Design the cover that closes a mower's lift gears and holds the upper end of its lift screw. Datum: blade axis, z upward from the chassis plane, mm.

1. It lies on the housing at z 19.5, inside walls at x 130.4 and y ±61, narrowing to ±54. Four clips, at x 71 and 98, reach 1.6 mm in from the side walls at z 22.3 to catch its edge. Keep below z 89, where the rear cap's edge passes over.
2. Lift screw at (55, 0), ending at z 86.2. Its 8 mm bush has an 11 mm flange whose upper face is at z 81.5. Thrust: 300 N upward.
3. A lug with the lift nut, y ±15.4 and up to x 71.2, enters from the blade's side and travels along the screw. The nut's top must stop at z 74.
4. Gearmotor at (97, 0), face at z 22: 7 mm pilot, M3 holes at y ±8.5.
5. Idler pin, 4 mm, at (79.5, 0), ending at z 20.5.
6. A circuit board, 34 x 1.6, stands upright at x 76.2. Its tongue, y 4.8 to 12, reaches down to z 17.2, over the idler. A clamp holds its top edge at z 88.6, with a 2.9 mm screw at (65, 0) and a 3 mm peg at (65, 8.5).
7. 60,000 a year.
8. The housing has 4.1 mm peg holes at (92, ±47). It takes 2.9 x 9.5 screws from above at (53.5, ±23.1), and passes them from the front, which is below, at (78.5, ±30) and (124.8, -14).
9. A locating bush, 15 mm outside and 12 mm inside, sits in the housing at (119, 27.5) with its top at z 15. The cover must keep it in.
10. A 2.5 mm cable tie holds the loom's two leads, up to 5.6 mm thick, at (84, 49), with their middle at z 26.6.

The screw's upper bush and the gearmotor must keep their distance, so I make plate and tower in one PP-GF30 moulding. The plate is 2.5 mm thick. The tower has 2.3 mm walls on three sides and a roof, and is open toward the blade so that the lug can enter. Its inside draws out downward with 0.5 degrees of draft.

The bush sits in a boss under the roof. Upward thrust presses its flange against the boss, so the press fit carries none of it. Two 1.6 mm ribs across the roof end at z 74, where they stop the nut and stiffen the roof.

Two screw holes stand beside the tower at (53.5, ±23.1), only 1.5 mm off the thrust line. Each screw takes about 150 N. Three more screws enter bosses from the front. Two slotted posts hold the board's lower corners.

The part in CadQuery (millimetres):

```python
"""Gear cover."""

import math
import cadquery as cq

WALL = 2.5
RIB_DRAFT = 0.5
CASE_DEPTH = 17.0
TRAY_FLOOR = CASE_DEPTH + WALL
RIM = 89.0
CASE_END = 132.7
TRAY_SIDE = 63.4
TRAY_KNEE = 58.0
TRAY_TAPER = 5.5
BUMP = (92, 47)
PEG_D = 3.8
PEG_LENGTH = 4.0
WELLS = [(78.5, 30), (78.5, -30), (124.8, -14)]
SOCKET = (119, 27.5)
SOCKET_Z = 3.0
SOCKET_BUSH = (12.0, 15.0, 12.0)
CLIP_BARB = 1.6
CLIP_CATCH = 0.4
ST_PILOT = 2.3
ST_CLEAR = 3.3
ST_BOSS = 6.6
PLASTIC_FIT = 0.08  # the interference of the screw's bush in its moulded seat
RAISE = 13.0
UPPER_STOP_X, UPPER_STOP_T = 6.6, 1.6
LUG_TOP = 58.0
PHASE_LEAD_D = 5.6
TIE_W = 2.5
MODULE = 1.0
PINION_TEETH, IDLER_TEETH, WHEEL_TEETH = 14, 21, 28
SCREW_X = 55.0
IDLER_X = SCREW_X + MODULE * (WHEEL_TEETH + IDLER_TEETH) / 2
PINION_X = IDLER_X + MODULE * (IDLER_TEETH + PINION_TEETH) / 2
GEAR_Z, GEAR_W = 9.9, 6.5
THREAD_Z = (17.4, 79.2)
SCREW_Z = (3.0, 86.2)
BUSH_OD = 8.0
BUSH_FLANGE_T = 1.0
WASHER = (5.3, 10.0, 1.0)
END_PLAY = 0.3  # the tower's height scatters by 0.2
UPPER_BUSH_Z = THREAD_Z[1] + END_PLAY + WASHER[2] + BUSH_FLANGE_T
NUT_FLANGE_T = 3.0
DOWEL_D, DOWEL_LENGTH = 4.0, 18.0
GEARMOTOR_PILOT = 7.0
GEARMOTOR_HOLES = 17.0
COVER_TOP = TRAY_FLOOR + WALL
COVER_EDGE = WALL + CLIP_BARB - CLIP_CATCH - 0.3
TOWER_HALF, TOWER_X, TOWER_TOP, TOWER_WALL = 19.2, (46.8, 74.5), RIM - 0.4, 2.3
TOWER_SCREW = (SCREW_X - 1.5, 23.1)  # in line with the lift screw's thrust
COVER_BOSS_H = 8.0
BOARD_X, BOARD_T, BOARD_W, BOARD_PLAY = 76.2, 1.6, 34.0, 0.15
TONGUE_Y = (4.8, 12.0)
BOARD_POST_H = 14.0
CLAMP_SCREW, CLAMP_PEG, CLAMP_PEG_D = (65.0, 0), (65.0, 8.5), 3.0
COVER_TIE, TIE_BRIDGE = (84.0, 49.0, COVER_TOP + 4.6), (9.0, 1.8)


def slope(degrees):
    return math.tan(math.radians(degrees))


def both(half):
    """A whole outline from the half with y > 0."""
    return [*half, *[(c[0], -c[1], *c[2:]) for c in reversed(half)]]


def rect(x0, y0, x1, y1, radius=0):
    return [(x0, y0, radius), (x1, y0, radius), (x1, y1, radius), (x0, y1, radius)]


def outline(corners, grow, z):
    """The wire through the corners at height z, with its sides moved out by grow."""
    points, ends = [cq.Vector(c[0], c[1]) for c in corners], []
    for k, corner in enumerate(corners):
        u, v = (points[k] - points[k - 1]).normalized(), (points[(k + 1) % len(points)] - points[k]).normalized()
        turn = math.atan2(u.cross(v).z, u.dot(v))
        apex = points[k] + cq.Vector(u.y + v.y, -u.x - v.x) * (grow / (1 + u.dot(v)))
        if len(corner) > 2 and corner[2]:
            radius = max(corner[2] + (grow if turn > 0 else -grow), 0.3)
            reach = radius * math.tan(abs(turn) / 2)
            ends.append((apex - u * reach, apex + (v - u).normalized() * (radius * (1 / math.cos(turn / 2) - 1)), apex + v * reach))
        else:
            ends.append((apex,))
    start = ends[-1][-1]
    wire = cq.Workplane("XY", origin=(0, 0, z)).moveTo(start.x, start.y)
    for end in ends:
        wire = wire.lineTo(end[0].x, end[0].y)
        if len(end) == 3:
            wire = wire.threePointArc(end[1], end[2])
    return wire.close().val()


def drafted(corners, z0, z1, angle, inset=0.0, base=None):
    """A solid from z0 to z1. The outline is true at base (z0 if left out) and grows with z by angle."""
    base = z0 if base is None else base
    return cq.Solid.makeLoft([outline(corners, (z - base) * slope(angle) - inset, z) for z in (z0, z1)], True)


def post(at, d, z0, z1, angle=0.0):
    """A round boss or hole of diameter d at z0, which widens toward z1 by angle."""
    foot, way, height = cq.Vector(*at, z0), cq.Vector(0, 0, 1 if z1 > z0 else -1), abs(z1 - z0)
    if angle:
        return cq.Solid.makeCone(d / 2, d / 2 + height * slope(angle), height, foot, way)
    return cq.Solid.makeCylinder(d / 2, height, foot, way)


def lead_in(at, d, z, way, size=0.4):
    """The chamfer at the mouth z of a hole that opens toward way."""
    return post(at, d - 0.2, z - way * (size + 0.1), z + way * 0.01, 45)


def cover_side(x):
    return TRAY_SIDE - (x - TRAY_KNEE) * slope(TRAY_TAPER) - COVER_EDGE


COVER = both([(CASE_END - WALL - 0.2, cover_side(CASE_END - WALL), 5), (63, cover_side(63), 1), (63, 30, 4), (TOWER_X[0], 30, 1)])
TOWER = both([(TOWER_X[1], TOWER_HALF, 8), (TOWER_X[0] + 0.2, TOWER_HALF)])
TOWER_ROOM = both([(TOWER_X[1], TOWER_HALF, 8), (TOWER_X[0] - 10, TOWER_HALF)])


def cover_body():
    """Plate, tower, bosses, board posts and the bridge for the loom's tie."""
    board_post = rect(BOARD_X - 2, BOARD_W / 2 - 1.6, BOARD_X + BOARD_T + 2, BOARD_W / 2 + 2.2, 0.8)
    web = rect(TOWER_X[1] - 6, BOARD_W / 2 - 1, BOARD_X - 1, BOARD_W / 2 + 1.6)
    board_posts = (
        cq.Workplane(obj=drafted(board_post, COVER_TOP - 1, COVER_TOP + BOARD_POST_H, -RIB_DRAFT))
        .union(drafted(web, COVER_TOP - 1, COVER_TOP + BOARD_POST_H - 1, -RIB_DRAFT))
    )
    body = (
        cq.Workplane(obj=drafted(COVER, TRAY_FLOOR, COVER_TOP, -2))
        .union(drafted(TOWER, TRAY_FLOOR, TOWER_TOP, -RIB_DRAFT))
        .union(board_posts)
        .union(board_posts.mirror("XZ"))
    )
    for well in WELLS:
        body = body.union(post(well, ST_BOSS, COVER_TOP - 1, TRAY_FLOOR + COVER_BOSS_H, -1))
    (x, y, z), (length, thick) = COVER_TIE, TIE_BRIDGE
    bridge = rect(x - length / 2, y - thick / 2, x + length / 2, y + thick / 2)
    return body.union(drafted(bridge, COVER_TOP - 1, z, -3, base=z))


def cover_openings():
    """Holes and slots that open to the cover's back."""
    slot = rect(BOARD_X, -BOARD_W / 2 - 0.1, BOARD_X + BOARD_T, BOARD_W / 2 + 0.1)
    tongue = rect(BOARD_X - 0.3, TONGUE_Y[0] - 0.3, BOARD_X + BOARD_T + 2, TONGUE_Y[1] + 0.3)
    openings = (
        cq.Workplane(obj=drafted(slot, COVER_TOP, COVER_TOP + BOARD_POST_H + 0.1, RIB_DRAFT, inset=-BOARD_PLAY))
        .union(drafted(tongue, TRAY_FLOOR - 0.1, COVER_TOP + 0.1, 2))
        .union(post((PINION_X, 0), GEARMOTOR_PILOT + 0.15, TRAY_FLOOR - 0.1, COVER_TOP + 0.1))
        .union(lead_in((PINION_X, 0), GEARMOTOR_PILOT + 0.15, COVER_TOP, 1))
        .union(post(CLAMP_SCREW, ST_PILOT, TOWER_TOP + 0.1, TOWER_TOP - 8))
        .union(post(CLAMP_PEG, CLAMP_PEG_D + 0.2, TOWER_TOP + 0.1, TOWER_TOP - TOWER_WALL - 0.1))
    )
    for side in (1, -1):
        openings = (
            openings
            .union(post((PINION_X, side * GEARMOTOR_HOLES / 2), 3.4, TRAY_FLOOR - 0.1, COVER_TOP + 0.1))
            .union(post((TOWER_SCREW[0], side * TOWER_SCREW[1]), ST_CLEAR + 0.2, TRAY_FLOOR - 0.1, COVER_TOP + 0.1))
        )
    return openings


def make_gear_cover():
    ceiling = TOWER_TOP - TOWER_WALL
    screw, idler = (SCREW_X, 0), (IDLER_X, 0)
    cover = (
        cover_body()
        .cut(drafted(TOWER_ROOM, TRAY_FLOOR, ceiling, -RIB_DRAFT, inset=TOWER_WALL))
        .union(post(screw, BUSH_OD + 4.4, UPPER_BUSH_Z, ceiling + 0.5, 1))
        .union(post(CLAMP_SCREW, ST_BOSS - 0.4, TOWER_TOP - 9.5, ceiling + 0.5, 1))
    )
    # Two ribs stiffen the tower's top and stop the nut
    for x in (SCREW_X - UPPER_STOP_X, SCREW_X + UPPER_STOP_X):
        rib = rect(x - UPPER_STOP_T / 2, 1.8 - TOWER_HALF, x + UPPER_STOP_T / 2, TOWER_HALF - 1.8)
        cover = cover.union(drafted(rib, LUG_TOP + NUT_FLANGE_T + RAISE, ceiling + 0.5, RIB_DRAFT, base=ceiling))
    # A ring keeps the locating bush in its seat
    (bore, outside, length), gap = SOCKET_BUSH, 0.3
    cover = (
        cover
        .union(post(SOCKET, outside - 0.4, SOCKET_Z + length + gap, TRAY_FLOOR + 0.5, 1))
        .cut(post(SOCKET, bore + 0.2, SOCKET_Z + length, TRAY_FLOOR, -1))
        .union(post(idler, DOWEL_D + 3.4, GEAR_Z + GEAR_W + 0.3, TRAY_FLOOR + 0.5, 1))
    )
    for y in (-BUMP[1], BUMP[1]):
        cover = cover.union(post((BUMP[0], y), PEG_D - 0.2, TRAY_FLOOR - PEG_LENGTH, TRAY_FLOOR + 0.5, 1.5))
    cover = (
        cover
        .cut(post(screw, BUSH_OD - PLASTIC_FIT, UPPER_BUSH_Z - 0.1, SCREW_Z[1] + END_PLAY + 0.4))
        .cut(lead_in(screw, BUSH_OD - PLASTIC_FIT, UPPER_BUSH_Z, -1))
        .cut(post(idler, DOWEL_D + 0.15, GEAR_Z + GEAR_W, WALL + DOWEL_LENGTH + 0.3))
        .cut(lead_in(idler, DOWEL_D + 0.15, GEAR_Z + GEAR_W + 0.3, -1))
    )
    for well in WELLS:
        cover = cover.cut(post(well, ST_PILOT, TRAY_FLOOR - 0.1, TRAY_FLOOR + COVER_BOSS_H + 0.1))
    (x, y, z), half = COVER_TIE, TIE_W / 2 + 0.5
    tie_room = rect(x - half, y - half, x + half, y + half)
    return (
        cover
        .cut(drafted(tie_room, TRAY_FLOOR - 0.1, z - PHASE_LEAD_D / 2, -3))
        .cut(cover_openings())
    )


result = make_gear_cover()
```
